- Couples a finger's middle joint to its knuckle, so that both bend together.
- Datum: knuckle axis, finger straight; x along the finger, z toward the palm.
- Fixed pin, 2 mm, at x = 10.2, z = -1. Moving pin, 2 mm, at x = 45.5, z = 1, on the end segment.
- Middle joint at x = 38, z = -3, with a sleeve 4.5 mm across that crosses the link's plane.
- Slots in knuckle housing and end segment: 2.8 mm wide. The housing's slot has a round floor, 7.8 mm from the knuckle axis.
- Travel: knuckle 0 to 90°, middle joint about 108°.
- Pull: 240 N in a grip, about 410 N when the drive's clutch slips; it also pushes as the finger opens.
- Water and grit get in. 900 a year.

Straight, this part would foul at both ends of travel. With the finger closed, the edge of a 3 mm bar would pass 7.6 mm from the knuckle axis, inside the 7.8 mm floor. With the finger open, it would cut 0.2 mm into the sleeve. So it is cranked: 1.5 mm to one side near the fixed pin and 0.8 mm to the other near the moving pin.

The crank adds bending. At 410 N, 1.5 mm off line, a section of 3 x 2.5 mm sees about 220 MPa, which 301 spring steel carries easily without rusting.

The outline is flat, so the laser cuts it from 2.5 mm sheet, which leaves 0.15 mm a side in the slots. Laser edges are too rough for a bearing; the eyes, 35.4 mm apart, are drilled and reamed to 2.05 mm in a jig. The eyes are 4.4 mm across.

CAD program (build123d, mm):

```python
"""Link. Origin at the fixed pin, on one face of the sheet; x runs to the moving pin, y toward the palm."""

import math
from build123d import *

LONG = 38
PIVOT_DROP = 3  # the middle pivot lies toward the back of the finger
ANCHOR = (10.2, -1)  # link pin on the housing
CRANK = (7.5, 4)  # link pin on the end segment
LINK_T = 2.5
LINK_W = 3
LINK_EYE_R = 2.2
LINK_BOW = (7, 1.5, 0.8)
LINK_HOLE = 2.05


def link_length(length):
    return math.dist(ANCHOR, (length + CRANK[0], CRANK[1] - PIVOT_DROP))


def link_outline(length):
    """Cranked, to pass the floor of the housing's slot when the finger is closed and the middle pivot when it is straight."""
    span = link_length(length)
    with BuildSketch() as sketch:
        with BuildLine():
            FilletPolyline((0, 0), (LINK_BOW[0], -LINK_BOW[1]), (span - LINK_BOW[0], LINK_BOW[2]), (span, 0), radius=8)
            offset(amount=LINK_W / 2)
        make_face()
        with Locations((0, 0), (span, 0)):
            Circle(LINK_EYE_R)
    return sketch.sketch


length = LONG

with BuildPart() as part:
    extrude(link_outline(length), LINK_T, dir=(0, 0, 1))
    with Locations((0, 0), (link_length(length), 0)):
        Hole(LINK_HOLE / 2)

result = part.part
```
